The sheet-metal body of a beach robot rests on two rails, one on each side of the steel chassis. This is the left one. Lengths are y, positive toward the tail.

- It stays for good on the outer face of a 6 mm steel chassis plate, which is solid behind it from y = -440 to 590.
- The body's flat underside lies on top of it. Four M6 screws come down from above at y = -400, -130, 200 and 500, on a line 27 mm out from the plate. There is no access to hold a nut from below.
- Towing eyes, 8 mm thick and just under 34 high, are welded into both ends and pull with up to 4.5 kN.
- The chassis is hot-dip galvanised, inside as well.
- 60 a year.

The rail needs a flat top, a flat side to weld and ends that accept an eye. Square tube has all three, so I saw 1,040 mm of 40 x 40 x 3 in mild steel S235. The 34 mm opening takes the eyes, and the open ends let the zinc through.

With no access from below, the body's screws go into M6 rivet nuts. Four 9 mm holes for them are drilled in a jig through the top wall only. Their line, 27 mm from the plate, is 7 mm off the tube's middle, and the holes still end 2.5 mm short of the rounded corner, so the nuts seat flat.

A pull of 4.5 kN on the section at a hole, about 394 mm², gives 11 MPa. The plate behind carries the bending, so the 3 mm wall is ample.

The part in build123d (millimetres):

```python
"""Left rail, drawn along z: its top is +y, the chassis plate is on its -x side, and +z points to the robot's nose. z = 0 is the brief's y = 80."""

from build123d import *

SIDES = (1, -1)  # the robot's left, then its right
TUB_SCREW_X, TUB_SCREW_Y = 447, (-400, -130, 200, 500)
TUBE = 40
TUBE_WALL = 3
TUBE_R = 6
PLATE = 6
VENT_HOLE = 12
CHASSIS_X = 414  # inner face of the chassis plates
RAIL_SPAN = (-440, 600)
RIVET_NUT = {5: (7, 12), 6: (9, 14)}
Y = Vector(0, 1, 0)
CUT = Mode.SUBTRACT


def facing(point, way):
    """A place whose z points along way."""
    return Location(Plane(point, z_dir=way))


def pierce(d, places, depth=12):
    """Holes through a wall, each at a place on its face."""
    with Locations(*places):
        Cylinder(d / 2, 2 * depth, mode=CUT)


def make_tube(length, nuts=(), d=6, wall=TUBE_WALL, high=TUBE, vented=False, radius=TUBE_R):
    """Tube along z, centred, with holes (x, z) for rivet nuts in its +y wall; a vented one has a hole at each end of its -y wall."""
    with BuildPart() as tube:
        with BuildSketch():
            RectangleRounded(TUBE, high, radius)
            RectangleRounded(TUBE - 2 * wall, high - 2 * wall, radius - wall, mode=CUT)
        extrude(amount=length / 2, both=True)
        if nuts:
            pierce(RIVET_NUT[d][0], [facing((x, high / 2, z), Y) for x, z in nuts], wall + 1)
        if vented:
            pierce(VENT_HOLE, [facing((0, -high / 2, a * (length / 2 - VENT_HOLE)), Y) for a in SIDES], wall + 1)
    return tube.part


s = 1

middle = sum(RAIL_SPAN) / 2

result = make_tube(RAIL_SPAN[1] - RAIL_SPAN[0], [(s * (TUB_SCREW_X - CHASSIS_X - PLATE - TUBE / 2), middle - y) for y in TUB_SCREW_Y])
```
